An operator guides each of our robot's arms through a small jointed copy of it. At the end of that copy sits a servo with a finger trigger. Design the handle that he holds there.

Datum is the servo's output axis at mid case. The case is 28 mm wide; along its length the nose ends 13 mm from the axis and the tail 35 mm behind it. Each flank has two M2.5 threads, 6 mm deep, 6 mm either side of the axis along the length. Cable sockets lie in the flanks, from 20 mm behind the axis. The horn and a disc opposite it turn at 19.5 mm to either side of mid case. On the horn a flat trigger swings through 45 degrees, past the nose. The tail is bolted to the arm.

The hand pushes with up to 50 N in any direction, for hours. 40 pieces a year.

The handle carries on from the servo's nose, since the tail is taken. Two legs, 4 mm thick, straddle the case and are screwed to its flanks. They end 12 mm behind the axis, which leaves 8 mm to the cable sockets.

In front the body grows to 44 × 36 mm and ends 46 mm from the axis. Its 36 mm lie inside the 39 mm between horn and disc, so the trigger passes with 1.5 mm to spare. The long edges are bevelled by 4 mm for the palm. The end is hollow, with walls of 5 and 6 mm, to save weight on an arm that is held up all day.

50 N along the servo's axis at the handle's end, 40 mm beyond the front screws, bends two legs 32 mm deep: 2,000 / (2 × 4 × 32² / 6) = 1.5 MPa. A sideways push is worse, as it bends their 4 mm. Each leg takes 25 N over the 8 mm from its front screw to the body: 25 × 8 / (32 × 4² / 6) = 2.3 MPa. The legs, 32 mm apart, also pull and push with 2,000 / 32 = 63 N, which adds 63 / (4 × 32) = 0.5 MPa and makes 2.8 MPa.

It is printed in ABS, standing on the end of the handle. The layers lie across the legs, which so low a stress allows.

CAD program (build123d, mm):

```python
"""Leader grip: it straddles the servo's nose, and goes on as a handle.

z is the output axis. The horn's face lies on z = 0, and the brief's datum, mid case, on z = -19.5. The nose points to +y.
"""

from collections import namedtuple
from build123d import *

SIDES = (1, -1)
CLEAR = {2.5: 2.9, 3: 3.4, 4: 4.5, 5: 5.5, 6: 6.6, 8: 9}  # ISO 273, medium
Servo = namedtuple("Servo", "name width nose tail high horn_d horn_t circle count screw rated peak grams")
SMALL = Servo("Small servo", 28, 13, 35, 34, 23, 2.5, 14, 4, 2.5, 1.4, 4.1, 85)
SADDLE_HOLES = [(6, 0), (-6, 0)]  # in a small servo's flanks
GRIP = (44, 36, 46)
X = Vector(1, 0, 0)
Y = Vector(0, 1, 0)
CUT = Mode.SUBTRACT
LOW = (Align.CENTER, Align.CENTER, Align.MIN)


def frame(origin, z, x=None):
    """A place at origin whose z and x point as given."""
    z = Vector(z)
    return Plane(origin, x_dir=x or (Y if abs(z.X) > 0.9 else X), z_dir=z).location


def rounds(d, z0, z1, at=((0, 0),), on=Location(), mode=Mode.ADD):
    """Round bosses, or holes, from z0 to z1 above the face "on"."""
    with Locations(*[on * Pos(x, y, min(z0, z1)) for x, y in at]):
        Cylinder(d / 2, abs(z1 - z0), align=LOW, mode=mode)


def holes(d, z0, z1, at=((0, 0),), on=Location()):
    rounds(d, z0, z1, at, on, CUT)


def block(xs, ys, zs, mode=Mode.ADD, on=Location()):
    """A box between two values of x, of y and of z."""
    with Locations(on * Pos(*[sum(v) / 2 for v in (xs, ys, zs)])):
        Box(*[abs(v[1] - v[0]) for v in (xs, ys, zs)], mode=mode)


def span(width):
    return -width / 2, width / 2


def across(size):
    """From the horn's face to the middle of the case."""
    return size.horn_t + size.high / 2


def flank(size, side):
    """The middle of a flank, beside the axis: x runs along the servo's length, y along its axis."""
    return frame((side * size.width / 2, 0, -across(size)), side * X, side * Y)


width, depth, length = GRIP
z = -across(SMALL)
with BuildPart() as grip:
    block(span(SMALL.width + 8), (-12, SMALL.nose + 10), (z - depth / 2 + 2, z + depth / 2 - 2))
    block(span(width), (SMALL.nose + 4, length), (z - depth / 2, z + depth / 2))
    chamfer(grip.edges().filter_by(Axis.Y).filter_by(lambda e: abs(e.center().X) > width / 2 - 1), 4)
    block(span(SMALL.width), (-13, SMALL.nose + 1), (0, 2 * z), CUT)
    block(span(width - 12), (SMALL.nose + 12, length), (z - depth / 2 + 5, z + depth / 2 - 5), CUT)
    for side in SIDES:
        holes(CLEAR[2.5], 0, 4, SADDLE_HOLES, flank(SMALL, side))

result = grip.part
```
